- Places a joint's angle reader, and carries its circuit board above the brake.
- Datum: the brake's seat on the motor carrier, z to the rear.
- Carrier: pilot 96.96 across from z −1.5 to 0, three M3 threads on a 104 circle at 45°, 165°, 285°, 2 mm dowel at radius 54.4, 225°.
- Brake: 84 across, 19.5 high.
- Encoder rings: 44 across, at z 20.5 to 25.5 and 30.5 to 35.5. The reader, 4 thick, lies between them from z 26, at 225°, with two M2.5 screws, 27 out from the axis and 3 to each side of that line, and two 2 mm dowels, 25 out and 7.5 to each side.
- Board: underside at z 41, on three 15 mm spacers with M3 studs, on a 72 circle at 30°, 150°, 270°. The joint's cap is screwed to 28 mm posts on top of these. The board's hot area, 22 x 18 at (3, 34), has a soft 2 mm pad.
- Motor leads pass at 143°, the brake's at 255°, the bus at 0°.
- 3,000 a year.

The reader has only 0.5 mm to each ring, so it needs a stiff seat on the same centre as the shaft. A hat over the brake gives that. I turn it from 6061, with a 97 mm bore that fits the carrier's pilot, and dowels fix the angles of bracket and reader.

The inside is 22 high, which leaves 2.5 above the brake. The side wall is 2.5 mm thick and the top plate 4, enough thread for the spacers' studs. The front ring turns in the plate's 46 mm hole.

The blank is turned taller than the plate and then milled down, except for a land 22 wide under the board's hot area. The land stops 1.6 short of the board, so the pad is squeezed by a fifth and the heat flows down into the carrier. Notches in the rim clear the three screws and let leads and bus past.

The part in FreeCAD (millimetres):

```python
"""Large encoder bracket. A hat over the brake, piloted and dowelled on the carrier. It locates the reader, carries board and cap, and its land takes the bridge's heat.
The brake's seat, from which the brief counts its heights, lies at z = 28.5 here."""

import math
import FreeCAD as App
import Part
from FreeCAD import Vector

FIT = 0.02  # across, by which the hole for the carrier's dowel is wider than the dowel
RUN_GAP = 1  # between a housing's mouth and the next link
SMALL_PIN = (2, 6)
CLEARANCE = {2.5: 2.9, 3: 3.4, 4: 4.5, 5: 5.5, 6: 6.6, 8: 9, 10: 11}
BRACKET_ANGLES = (45, 165, 285)  # encoder bracket to carrier
POST_ANGLES = (30, 150, 270)  # board and cap to encoder bracket
BRAKE_LEAD_ANGLE = 255
READER_ANGLE = 225
BEARING_WIDTH, BEARING_FLOAT, BEARING_LIP = 4, 0.5, 1.5  # the float takes up the stack's scatter
PLATE, SPACER = 4, 15  # encoder stack
BRACKET_PILOT, BRACKET_FOOT, BRACKET_NOTCH = 1.5, 3.5, 9
HEAT_PAD, HEAT_GAP, HEAT_PAD_X = (22, 18, 2), 1.6, 3  # between the board's bridge and the bracket

mouth, sink = 79, 0
gear_length, gear_out_length = 32, 19
motor_r, motor_stack, motor_winding, motor_rim, motor_setback, motor_lead_hole = 57.5, 33, 6.5, 2.8, 2, 10
carrier = 60.5
bracket_bore, bracket_r, bracket_height, bracket_screws = 48.5, 51, 22, 52
lead_angle = 143
ring, post_circle = 22, 36
motor_plug = (-12.5, 34, -90)

flange_top = RUN_GAP - mouth
out_z = flange_top - sink
race_z = out_z + gear_out_length
gear_z = race_z + gear_length
stack_z = gear_z + motor_setback + motor_winding
stack_top = stack_z + motor_stack
floor_z = stack_top + motor_winding + 1.5
back_z = floor_z + BEARING_WIDTH + BEARING_FLOAT + BEARING_LIP
foot_z = back_z - BRACKET_PILOT
plate_z = back_z + bracket_height
reader_z = plate_z + PLATE
board_z = reader_z + SPACER
winding_room = motor_r - motor_rim + 1
lead_r = winding_room - motor_lead_hole / 2 - 0.2


def polar(r, angle, z=0):
    return Vector(r * math.cos(math.radians(angle)), r * math.sin(math.radians(angle)), z)


def broken(corners):
    """An outline from its corners; a third number chamfers that corner."""
    points = []
    for before, corner, after in zip(corners[-1:] + corners, corners, corners[1:] + corners[:1]):
        if len(corner) == 2:
            points.append(corner)
            continue
        for other in (before, after):
            share = corner[2] / math.dist(corner[:2], other[:2])
            points.append(tuple(c + (o - c) * share for c, o in zip(corner[:2], other[:2])))
    return points


def half_section(corners):
    """The face of a round piece, from (radius, z) corners."""
    points = [Vector(r, 0, z) for r, z in broken(corners)]
    return Part.Face(Part.makePolygon(points + points[:1]))


def bracket_pin():
    return polar(winding_room - 1.3, READER_ANGLE, foot_z)


def reader_holes():
    turn = App.Rotation(Vector(0, 0, 1), READER_ANGLE)
    return [turn.multVec(Vector(ring + 5, side * 3, 0)) for side in (1, -1)]


def reader_pins():
    turn = App.Rotation(Vector(0, 0, 1), READER_ANGLE)
    return [turn.multVec(Vector(ring + 3, side * 7.5, 0)) for side in (1, -1)]


def bracket_corners():
    foot, top = foot_z + BRACKET_FOOT, board_z - HEAT_GAP
    return [(bracket_bore, foot_z, 0.3), (carrier, foot_z, 0.3), (carrier, foot, 0.3), (bracket_r, foot),
            (bracket_r, top, 0.3), (ring + 1, top), (ring + 1, plate_z), (bracket_bore, plate_z)]


def bracket_notches():
    """Angle, radius of the round end, width and floor: for the screws and the brake's lead, then for the motor's leads and the bus."""
    return [*((a, bracket_screws, BRACKET_NOTCH, foot_z + BRACKET_FOOT) for a in (*BRACKET_ANGLES, BRAKE_LEAD_ANGLE)),
            *((a, lead_r, max(BRACKET_NOTCH, motor_lead_hole + 2), foot_z) for a in (lead_angle, 0))]


def heat_land():
    return Vector(HEAT_PAD_X, motor_plug[1], board_z - HEAT_GAP)


def notch(r, width, floor, height):
    """A slot along +x with its round end at r, open outwards."""
    inner_a, inner_b = Vector(r, width / 2, floor), Vector(r, -width / 2, floor)
    outer_a, outer_b = Vector(r + 2 * width, width / 2, floor), Vector(r + 2 * width, -width / 2, floor)
    outline = Part.Wire([
        Part.Arc(inner_a, Vector(r - width / 2, 0, floor), inner_b).toShape(),
        Part.LineSegment(inner_b, outer_b).toShape(),
        Part.LineSegment(outer_b, outer_a).toShape(),
        Part.LineSegment(outer_a, inner_a).toShape()])
    return Part.Face(outline).extrude(Vector(0, 0, height))


bracket = half_section(bracket_corners()).revolve(Vector(0, 0, 0), Vector(0, 0, 1), 360)

land = Part.makeBox(HEAT_PAD[0], carrier, SPACER,
                    Vector(HEAT_PAD_X - HEAT_PAD[0] / 2, heat_land().y - HEAT_PAD[1] / 2, reader_z))
bracket = bracket.cut(Part.makeCylinder(carrier, SPACER, Vector(0, 0, reader_z)).cut(land))

for angle, r, width, floor in bracket_notches():
    slot = notch(r, width, floor, reader_z - floor)
    bracket = bracket.cut(slot.rotated(Vector(0, 0, 0), Vector(0, 0, 1), angle))

for d, places in ((CLEARANCE[3], [polar(bracket_screws, a) for a in BRACKET_ANGLES]), (3, [polar(post_circle, a) for a in POST_ANGLES]),
                  (2.5, reader_holes()), (SMALL_PIN[0], reader_pins()), (SMALL_PIN[0] + FIT, [bracket_pin()])):
    for p in places:
        bracket = bracket.cut(Part.makeCylinder(d / 2, board_z - foot_z + 1, Vector(p.x, p.y, foot_z - 1)))

result = bracket.removeSplitter()
Part.show(result)
```
